- Body of a small camera quadcopter. It floats on rubber and carries camera, video unit, antennas and battery.
- Datum: floor under the motors' centre, y to the tail, mm.
- Dampers at (±16.3, ±28.2): 3.0 necks, 2.3 long from z 11.
- Metal frame: z 5 to 7. The body floats 1 mm up and down over it, and the frame's tongues between the posts stop it after 0.8 mm to each side.
- Camera: 20 wide, middle at y -40.8, z 22.4, two M2 a side 16 apart, tilting from level to at least 30° up.
- A lighter camera can take its place, pivoting on one M2 a side at y -43.1, z 23.3.
- Video unit: 33.5 square, z 18.3 to 31.3, M2 on a 20 square in its top, 8 W.
- Control board beneath it, to be covered: corners at x ±20.5, z 10 to 11.2.
- Two video antennas with soft ribbed 5.0 feet; one 2 mm receiver whip, 31 long, away from the metal frame.
- Battery plate: top at z 3.5, M2 screws at (±12.4, -48.3) and (±10.7, 48.9), pulling 2.8 N.
- Propeller discs: 56 across at (±46.4, ±32.2), z 16.5 to 21.
- 3,000 a year; crashes.

Radio antennas and crashes call for a tough plastic, and 3,000 a year with this many details suits a mould. I use PA6 with a 1.3 mm wall, 1.0 mm in the side pods. Sunk panels thin the roof to 0.7 mm behind the lens opening and 0.8 mm at the top of the tail.

The spine is 24.4 mm wide, which clears the propellers. The video unit is wider, so its sides stand out through windows into the air, and four screws hold it under 1.5 mm ledges.

The cheeks leave 0.3 mm in all beside the camera at its upper screws and about 0.6 mm at the lower ones, so it still goes in if the moulding comes out narrow. The screws then draw them tight. Arc slots of 8 mm radius stop the tilt at 0° and 35°.

Slit ears take the dampers sideways. Four posts reach down to the battery plate, with 1.6 mm holes for thread-forming screws. The antenna sockets are drilled to 4.8 mm after moulding, so they squeeze the 5.0 mm feet. Ribs under the tail roof clip the whip.

CAD program (CadQuery, mm):

```python
"""Canopy."""

from math import cos, dist, radians, sin, tan
import cadquery as cq

M2 = 2.0
M2_CLEAR = 2.2
M2_PILOT = 1.6
DAMPER_X, DAMPER_Y = 16.3, 28.2
DAMPERS = [(sx * DAMPER_X, sy * DAMPER_Y) for sx in (1, -1) for sy in (-1, 1)]
DAMPER_NECK = 3.0
WALL, DRAFT = 1.3, 0.6
SPINE_X, TAIL_X, CHEEK_X, EDGE_R = 12.2, 10.5, 11.5, 1.3
NOSE_Y, TAPER_Y, TAIL_Y = -58.6, 17.0, 52.0
SKIRT_Z, EAR_Z, EAR_T, BLISTER_Z, POD_Z = 9.3, 11.0, 2.3, 13.0, 8.2
CROWN, RUMP = (-29.0, 39.3), (35.5, 31.3)
SIDE_VIEW = [(NOSE_Y - 0.3, 0), (NOSE_Y + 0.2, 24.2, 4), (-51, 37.8, 6), (-40, 39.0, 30), (*CROWN, 30), (*RUMP, 4), (TAIL_Y - 0.3, 21.6, 2.5), (TAIL_Y + 0.2, 0)]
ROOM_VIEW = [(-57.2, -1), (-56.9, 23.8), (-50.1, 36.4, 4), (-40, 37.6, 30), (-29, 37.9, 30), (35.0, 30, 3), (50.4, 20.0, 1.2), (50.8, -1)]
HEM = [(-37.6, SKIRT_Z), (-36, EAR_Z), (-21.5, EAR_Z), (-18, BLISTER_Z), (-8.4, BLISTER_Z, 2), (-5.2, POD_Z, 2.5),
       (5.2, POD_Z, 2.5), (8.4, BLISTER_Z, 2), (18, BLISTER_Z), (21.5, EAR_Z), (38.2, EAR_Z), (39.8, SKIRT_Z)]
CHEEK = [(-55, -1), (-55, 23.2, 3), (-49.1, 33.8, 4), (-39.6, 34.9, 1), (-36.6, 38.4), (-36, 42), (-34.6, 42), (-34.6, -1)]
CREASE = [(-34.1, -1), (-27.4, 42)]
CHEEK_WINDOW = [(-54.1, 16.2, 1), (-49.9, 16.2, 1.3), (-44, 33.5, 0.5), (-48.6, 32.8, 2), (-54.1, 22.8, 2)]
MOUTH_X, MOUTH_Y, MOUTH_R, CHIN_BAR_Y, CHIN_BAR_Z = 10.2, -40.6, 6.5, -53.4, 10.5
MOUTH_PARTING = [(CHIN_BAR_Y - 0.3, 5), (-52.2, 25.5), (-45.5, 36.8), (-36, 37.9)]  # the mould's halves shut at 4 degrees or more, up to the roof's inner edge
CHEEK_PLAY = 0.15  # beside the camera at its upper screws, which draw the cheeks in
BLISTER_X, BLISTER_Y, BLISTER_ROOT_Y, SILL_Z, BLISTER_TOP, BLISTER_R = 18.7, 17.7, 23.2, 18.8, 21.6, 0.9
POD_X, POD_Y, POD_TOP, POD_WALL = 23.4, 4.6, 17.6, 1.0
BLEND, SMALL_BLEND, RIM_R, LEDGE_RIM_R, HOOP_R, MOUTH_CORNER_R = 1.2, 0.8, 0.4, 0.6, 0.25, 1.8
SIDE_WINDOW_Y = 17.3
LEDGE_T, LEDGE_X, LEDGE_FRONT, LEDGE_REAR = 1.5, 7.5, -12.6, 12.4
EAR_R, EAR_EDGE_R, EAR_SLIT, SLIT_ANGLE = 4.0, 0.7, 1.0, 25
EAR_BORE = DAMPER_NECK + 0.2  # a moulded hole's clearance
POSTS = [(12.4, -48.3), (10.7, 48.9)]
POST_D = 5.5
POST_Z = 3.5
POST_TOP = 11.0
POST_HOLE = 6.6
SOCKET_TOP, SOCKET_WAY, SOCKET_D, SOCKET_LENGTH, SOCKET_DEPTH = (13.8, 42.6, 32.6), (10, 10, 16.4), 7.4, 17.0, 5.0
SOCKET_BORE, COAX_HOLE, COAX_DEPTH, DRILL_POINT = 4.8, 4.2, 15.0, tan(radians(31))  # the bore squeezes the antenna's soft foot
TAIL_CHANNEL_X, TAIL_CHANNEL_DEPTH, HATCH_X, HATCH_Y = 5.4, 0.6, 4.6, (37.6, 44.6)
BROW_PANEL_X, BROW_PANEL_Y, BROW_PANEL_DEPTH = 6.3, (-30.2, -16.8), 0.6
BACK_PANEL, BACK_PANEL_DEPTH = [(1.2, 0.4), (4.6, 3.4), (4.8, 17), (8.3, 20.6), (8.1, 32.4), (1.2, 27.2)], 0.25
LEAD_NOTCH_X, LEAD_NOTCH_Z = 5.6, 11.5
CAMERA_Y = -40.8
CAMERA_Z = 22.4
CAMERA_W = 20.0
CAMERA_SCREWS = 16.0
TILT_MAX = 35
LIGHT_CAMERA_PIVOT = (-43.1, 23.3)
VTX_W = 33.5
VTX_TOP = 31.3
VTX_SCREWS = 20.0
AERIAL_LENGTH, AERIAL_D, AERIAL_ROOT, AERIAL_KNEE, AERIAL_DROP = 31.0, 2.0, (20.3, 29.9), (34.3, 28.2), 33
AERIAL_CLIPS, CLIP_RIB, CLIP_THROAT = (23.0, 31.0, 46.5), (4.4, 0.9), 1.6


def outline(points, plane="XY", offset=0):
    """A closed outline through points (u, v); a third number rounds that corner."""
    area = sum(a[0] * b[1] - b[0] * a[1] for a, b in zip(points, points[1:] + points[:1]))
    points = points[::1 if area > 0 else -1]
    path = []
    for before, (u, v, *radius), after in zip(points[-1:] + points[:-1], points, points[1:] + points[:1]):
        corner = cq.Vector(u, v)
        if radius:
            r = radius[0]
            a, b = [(cq.Vector(*p[:2]) - corner).normalized() for p in (before, after)]
            half = a.getAngle(b) / 2
            middle = corner + (a + b).normalized() * (r / sin(half) - r)
            path.append((corner + a * (r / tan(half)), middle, corner + b * (r / tan(half))))
        else:
            path.append((corner,))
    sketch = cq.Workplane(plane).workplane(offset=offset).moveTo(path[0][0].x, path[0][0].y)
    for i, (start, *arc) in enumerate(path):
        if i:
            sketch = sketch.lineTo(start.x, start.y)
        if arc:
            sketch = sketch.threePointArc(*arc)
    return sketch.close()


def slab(points, plane, reach):
    """An outline drawn out by reach to both sides of its plane."""
    return outline(points, plane, -reach).extrude(2 * reach)


def flared(points, height, angle, plane="XY", offset=0):
    """An outline drawn out to height, its sides leaning outward and its corners kept sharp."""
    base = outline(points, plane, offset)
    foot = base.val()
    top = foot.offset2D(height * tan(radians(angle)), "intersection")[0].translate(base.plane.zDir * height)
    return cq.Workplane(obj=cq.Solid.makeLoft([foot, top], True))


def flipped(points):
    return [(-p[0], *p[1:]) for p in points]


def both_sides(points):
    return points + flipped(points)[::-1]


def new_edges(body, *parts):
    """The edges of body that run along no edge of the parts it was made from."""
    old = [e for part in parts for e in part.edges().vals()]
    return body.newObject(cq.Compound.makeCompound(body.edges().vals()).cut(*old).Edges())


def outer_edges(body, low, high, x):
    """The edges whose middles lie between two heights, further out than x."""
    return body.edges().filter(lambda e: low <= e.positionAt(0.5).z <= high and abs(e.positionAt(0.5).x) > x)


def roof_plane(y):
    """The roof's outer face behind the crown, with its origin at y."""
    slope = (RUMP[1] - CROWN[1]) / (RUMP[0] - CROWN[0])
    return cq.Plane((0, y, CROWN[1] + slope * (y - CROWN[0])), (1, 0, 0), (0, -slope, 1))


def socket_plane(side):
    """The mouth of an antenna socket."""
    return cq.Plane((side * SOCKET_TOP[0], *SOCKET_TOP[1:]), normal=(side * SOCKET_WAY[0], *SOCKET_WAY[1:]))


def blister(wall):
    """The bulge round the video unit, both sides, drawn in by wall."""
    skew = wall * tan(radians(22.5))
    run = (BLISTER_ROOT_Y - BLISTER_Y) / (BLISTER_X - SPINE_X)
    fall = (BLISTER_TOP - SILL_Z) / (BLISTER_X - SPINE_X)
    root = BLISTER_Y - skew + run * (BLISTER_X - wall - 9)
    plan = [(9, -root), (BLISTER_X - wall, skew - BLISTER_Y, 1.8 - wall), (BLISTER_X - wall, BLISTER_Y - skew, 1.8 - wall), (9, root)]
    roof = [(20, -1), (20, SILL_Z - wall - fall * (20 - BLISTER_X)), (8, SILL_Z - wall + fall * (BLISTER_X - 8))]
    bulge = outline(both_sides(plan)).extrude(25, taper=DRAFT).intersect(slab(both_sides(roof), "XZ", 40))
    if not wall:
        bulge = outer_edges(bulge, SILL_Z - 0.5, BLISTER_TOP + 1, SPINE_X).fillet(BLISTER_R)
    return bulge


def pod(wall):
    """The pod over the board's corner, both sides, drawn in by wall."""
    skew = wall * tan(radians(22.5))
    reach = POD_Y - skew + POD_X - wall - 16
    plan = [(16, -reach), (POD_X - wall, skew - POD_Y, 2 - wall), (POD_X - wall, POD_Y - skew, 2 - wall), (16, reach)]
    roof = [(25, -1), (25, POD_TOP - wall - 0.3), (15, POD_TOP - wall + 0.9)]
    bulge = outline(both_sides(plan)).extrude(20, taper=DRAFT).intersect(slab(both_sides(roof), "XZ", 40))
    if not wall:
        bulge = outer_edges(bulge, POD_TOP - 1, POD_TOP + 1, 16.5).fillet(BLISTER_R)
    return bulge


def aerial_clip(y):
    """A rib under the roof, whose throat the receiver antenna's sleeve is pushed through."""
    (y0, z0), (y1, z1) = aerial_line()[:2] if y < AERIAL_KNEE[0] else aerial_line()[1:]
    z = z0 + (z1 - z0) * (y - y0) / (y1 - y0)
    half_x, half_y = CLIP_RIB[0] / 2, CLIP_RIB[1] / 2
    rib = flared(both_sides([(half_x, y - half_y), (half_x, y + half_y)]), 3 * AERIAL_D, DRAFT, offset=z - AERIAL_D)
    sleeve = cq.Workplane(cq.Plane((0, y, z), (1, 0, 0), (0, y1 - y0, z1 - z0))).cylinder(6, AERIAL_D / 2)
    throat = both_sides([(CLIP_THROAT / 2 + 0.4, z - AERIAL_D - 0.1), (CLIP_THROAT / 2, z - 1.2), (CLIP_THROAT / 2, z)])
    return rib.cut(sleeve).cut(outline(throat, "XZ", -y - 1).extrude(2))


def canopy_room():
    """The hollow of the canopy, open below."""
    bay = CAMERA_W / 2 + CHEEK_PLAY + (CAMERA_Z + CAMERA_SCREWS / 2 + 1) * tan(radians(DRAFT))
    waist, tail = SPINE_X - WALL + 0.2, TAIL_X - WALL + 0.1
    plan = [(bay - 0.5, NOSE_Y - 2), (bay, -50), (bay, -31), (waist, -26), (waist, TAPER_Y), (tail, TAIL_Y + 2)]
    ledge = [(LEDGE_X - 2, LEDGE_FRONT - 1.8), (13, LEDGE_FRONT - 8.4), (13, LEDGE_REAR + 6.2), (LEDGE_X - 2, LEDGE_REAR + 0.2)]
    room = outline(both_sides(plan), offset=-1).extrude(42, taper=DRAFT).intersect(slab(ROOM_VIEW, "YZ", 15))
    for side in (ledge, flipped(ledge)):
        room = room.cut(flared(side, 9, 8, offset=VTX_TOP))
    room = room.union(blister(WALL)).union(pod(POD_WALL))
    half = (VTX_W + 0.7) / 2
    room = room.union(outline(both_sides([(half, -half, 0.8), (half, half, 0.8)]), offset=BLISTER_Z + 2).extrude(SILL_Z - BLISTER_Z - 1, taper=DRAFT))
    x, y = POSTS[1]
    for side in (1, -1):
        room = room.cut(cq.Workplane(obj=cq.Solid.makeCone(POST_D / 2 + 0.1, POST_D / 2 + 0.45, 32, cq.Vector(side * x, y, -2))))
    for y in AERIAL_CLIPS:
        room = room.cut(aerial_clip(y))
    return room


def canopy_underside():
    """All that lies below the canopy's lower edge."""
    below = slab([(-80, -20), (-80, SKIRT_Z), *HEM, (80, SKIRT_Z), (80, -20)], "YZ", 50)
    notch = both_sides([(LEAD_NOTCH_X + 0.4, 8), (LEAD_NOTCH_X, LEAD_NOTCH_Z, 1.5)])
    return below.union(outline(notch, "XZ", -TAIL_Y + 3).extrude(-31))


def canopy_mouth():
    """The opening round the lens, from the chin bar up through the roof."""
    mouth = flared(both_sides([(MOUTH_X, NOSE_Y - 4), (MOUTH_X, MOUTH_Y - 0.3, MOUTH_R)]), 34, DRAFT, offset=CHIN_BAR_Z)
    mouth = mouth.edges("<Z").filter(lambda e: e.Center().y > NOSE_Y).fillet(MOUTH_CORNER_R)
    return mouth.cut(slab([*MOUTH_PARTING, (MOUTH_PARTING[-1][0], MOUTH_PARTING[0][1])], "YZ", 15))


def tilt_slots():
    """Two arc slots about the camera's middle: their ends are the stops at 0 and TILT_MAX."""
    inner, outer = (CAMERA_SCREWS - M2_CLEAR) / 2, (CAMERA_SCREWS + M2_CLEAR) / 2
    slots = cq.Workplane("YZ", origin=(-14, CAMERA_Y, CAMERA_Z))
    for start in (90, 270):
        first, middle, last = [cq.Vector(cos(radians(a)), sin(radians(a))) for a in (start, start - TILT_MAX / 2, start - TILT_MAX)]
        slots = (
            slots.moveTo(outer * first.x, outer * first.y)
            .threePointArc(middle * outer, last * outer)
            .tangentArcPoint(last * inner, relative=False)
            .threePointArc(middle * inner, first * inner)
            .tangentArcPoint(first * outer, relative=False)
            .close()
        )
    return slots.extrude(28)


def post_shoulders(x, y):
    """The sloping buttresses that carry a pair of posts."""
    r = POST_D / 2 + 0.1
    plan = [(x - 2.2, y - r - 1.8), (x + r, y - r + 0.3, r - 0.4), (x + r, y + r - 0.1, r - 0.2), (x - 2.2, y + r + 0.05)]
    slopes = [(x + 4, -1), (x + 4, POST_TOP - 1.2), (x - 3, POST_TOP + 3.6)]
    shoulders = outline(both_sides(plan)).extrude(16).intersect(slab(both_sides(slopes), "XZ", 60))
    return outer_edges(shoulders, POST_TOP - 1.2, POST_TOP + 3.3, x - 2.1).fillet(BLISTER_R)


def damper_ears(end):
    """The pair of ears at the front (-1) or the rear (1)."""
    tip, corner = DAMPER_X + EAR_R, DAMPER_Y - EAR_R * tan(radians(22.5))
    plan = [(10, DAMPER_Y + EAR_R + 1.2), (tip, DAMPER_Y + EAR_R, EAR_R - 0.1), (tip, corner, EAR_R - 0.1), (10, corner - tip + 10)]
    ears = outline(both_sides([(x, end * y, *r) for x, y, *r in plan])).extrude(EAR_Z + EAR_T)
    return ears.edges(">Z").filter(lambda e: abs(e.Center().x) > 10).fillet(EAR_EDGE_R)


def antenna_boss(side):
    cone = cq.Solid.makeCone(SOCKET_D / 2 + 0.2, SOCKET_D / 2, SOCKET_LENGTH, cq.Vector(0, 0, -SOCKET_LENGTH))
    socket = cq.Workplane(obj=cone).faces(">Z").edges().fillet(RIM_R)
    return cq.Workplane(obj=socket.val().moved(cq.Location(socket_plane(side))))


def canopy_skin():
    """The canopy's outside as one solid."""
    plan = [(SPINE_X, NOSE_Y - 2), (SPINE_X, TAPER_Y, 60), (TAIL_X, TAIL_Y + 1)]
    spine = slab(SIDE_VIEW, "YZ", 15).intersect(outline(both_sides(plan)).extrude(42))
    spine = spine.edges().filter(
        lambda e: min(abs(e.positionAt(t).x) for t in (0, 0.5, 1)) > 9
        and e.positionAt(0.5).z > 1
        and not (abs(e.tangentAt(0.5).z) > 0.99 and abs(e.positionAt(0.5).y) < 40)
    ).fillet(EDGE_R)
    # sunk cheeks behind the lens hoop, and the facet that runs back to the crease
    facet = [outline([(CHEEK_X, CHEEK[-1][0]), (SPINE_X + 0.1, y), (14, y), (14, CHEEK[-1][0])], offset=z).val() for y, z in CREASE]
    cheek = flared(CHEEK, 1, 30, "YZ", CHEEK_X).union(cq.Workplane(obj=cq.Solid.makeLoft(facet, True)))
    cheeks = cheek.mirror("YZ", union=True)
    hoop = new_edges(spine.cut(cheeks), spine, cheeks)
    spine = hoop.filter(lambda e: e.positionAt(0.5).z > 0.1 and e.positionAt(0.5).y < CHEEK[-3][0]).fillet(HOOP_R)
    # ledges for the video unit's screws
    ledge = [(LEDGE_X, LEDGE_FRONT, 1.6), (14, LEDGE_FRONT - 5.4), (14, LEDGE_REAR + 4.8), (LEDGE_X, LEDGE_REAR, 1.6)]
    for side in (ledge, flipped(ledge)):
        scoop = flared(side, 7, 16, offset=VTX_TOP + LEDGE_T)
        scoop = scoop.edges("<Z").filter(lambda e: abs(e.Center().x) < 13).fillet(SMALL_BLEND)
        spine = new_edges(spine.cut(scoop), spine, scoop).fillet(LEDGE_RIM_R)
    # sunk panels on the roof, and the channel down the tail
    front, rear = [roof_plane(y).origin for y in BROW_PANEL_Y]
    brow = [(front.y - 1, front.z + 0.5), (front.y, front.z - BROW_PANEL_DEPTH - 0.2), (rear.y, rear.z - 0.1), (rear.y + 0.4, rear.z + 1)]
    spine = spine.cut(slab(brow, "YZ", BROW_PANEL_X))
    for panel in (BACK_PANEL, flipped(BACK_PANEL)):
        spine = spine.cut(flared(panel, 1, 20, roof_plane(0), -BACK_PANEL_DEPTH))
    slope = cq.Plane((0, *RUMP), (1, 0, 0), (0, RUMP[1] - SIDE_VIEW[-2][1], SIDE_VIEW[-2][0] - RUMP[0]))
    skin = spine.cut(flared(both_sides([(TAIL_CHANNEL_X, 1.5), (TAIL_CHANNEL_X, 22)]), 1, 45, slope, -TAIL_CHANNEL_DEPTH))
    lumps = [(blister(0), BLEND), (pod(0), BLEND), *[(damper_ears(end), SMALL_BLEND) for end in (1, -1)], *[(post_shoulders(*post), SMALL_BLEND) for post in POSTS],
             *[(antenna_boss(side), BLEND) for side in (1, -1)]]
    for lump, radius in lumps:
        skin = new_edges(skin.union(lump), skin, lump).filter(lambda e: e.positionAt(0.5).z > 0.1).fillet(radius)
    return skin


def canopy_pins():
    """The upright holes and slits."""
    pins = (
        cq.Workplane("XY", origin=(0, 0, POST_Z))
        .pushPoints([(s * x, y) for x, y in POSTS for s in (1, -1)])
        .circle(M2_PILOT / 2)
        .extrude(POST_HOLE)
    )
    pins = pins.union(
        cq.Workplane("XY", origin=(0, 0, VTX_TOP))
        .rarray(VTX_SCREWS, VTX_SCREWS, 2, 2)
        .circle(M2_CLEAR / 2)
        .extrude(LEDGE_T)
    )
    for x, y in DAMPERS:
        way = (cos(radians(SLIT_ANGLE)) * x / DAMPER_X, sin(radians(SLIT_ANGLE)) * y / DAMPER_Y, 0)
        ear = cq.Plane((x, y, EAR_Z), way, (0, 0, 1))
        pins = pins.union(cq.Workplane(ear).circle(EAR_BORE / 2).extrude(EAR_T))
        pins = pins.union(cq.Workplane(ear).box(EAR_R + 1, EAR_SLIT, EAR_T, centered=(False, True, False)))
    return pins


def canopy_moulding():
    skin, mouth, room = canopy_skin(), canopy_mouth(), canopy_room()
    canopy = new_edges(skin.cut(mouth), skin, mouth).fillet(RIM_R)
    canopy = canopy.cut(room).cut(canopy_underside())
    for x, y in POSTS:
        for side in (1, -1):
            post = cq.Solid.makeCone(POST_D / 2 - 0.1, POST_D / 2, SKIRT_Z - POST_Z, cq.Vector(side * x, y, POST_Z))
            canopy = canopy.union(cq.Workplane(obj=post).cut(room))
    bar_top = CHIN_BAR_Z + MOUTH_CORNER_R - 0.3
    bar = [(NOSE_Y + 1, SKIRT_Z), (CHIN_BAR_Y - 0.1, SKIRT_Z), (CHIN_BAR_Y - 0.2, bar_top), (NOSE_Y + 1, bar_top)]
    canopy = canopy.union(slab(bar, "YZ", MOUTH_X + 0.5))
    canopy = canopy.cut(mouth).cut(canopy_pins())
    # openings in the sides
    canopy = canopy.cut(slab(CHEEK_WINDOW, "YZ", 14)).cut(tilt_slots())
    canopy = canopy.cut(cq.Workplane("YZ", origin=(-14, *LIGHT_CAMERA_PIVOT)).circle(M2 / 2).extrude(28))
    window = both_sides([(SIDE_WINDOW_Y, SILL_Z - 0.1, 0.8), (SIDE_WINDOW_Y, VTX_TOP, 0.8)])
    for side in (1, -1):
        canopy = canopy.cut(outline(window, "YZ", side * 9).extrude(side * 12))
    hatch = both_sides([(HATCH_X, HATCH_Y[0], 1.2), (HATCH_X - 0.4, HATCH_Y[1], 1.2)])
    return canopy.cut(flared(hatch, 12, 2, offset=22))


def make_canopy():
    """The antenna sockets are drilled after moulding."""
    bore = [(0, 1), (SOCKET_BORE / 2, 1), (SOCKET_BORE / 2, -SOCKET_DEPTH), (COAX_HOLE / 2, -SOCKET_DEPTH - (SOCKET_BORE - COAX_HOLE) / 2 * DRILL_POINT),
            (COAX_HOLE / 2, -COAX_DEPTH), (0, -COAX_DEPTH)]
    drill = outline(bore, "XZ").revolve(360, (0, 0, 0), (0, 1, 0))
    canopy = canopy_moulding()
    for side in (1, -1):
        canopy = canopy.cut(cq.Workplane(obj=drill.val().moved(cq.Location(socket_plane(side)))))
    return canopy


def aerial_line():
    """Root, knee and tip (y, z) of the receiver antenna."""
    rest = AERIAL_LENGTH - dist(AERIAL_KNEE, AERIAL_ROOT)
    return AERIAL_ROOT, AERIAL_KNEE, (AERIAL_KNEE[0] + rest * cos(radians(AERIAL_DROP)), AERIAL_KNEE[1] - rest * sin(radians(AERIAL_DROP)))


result = make_canopy()
```
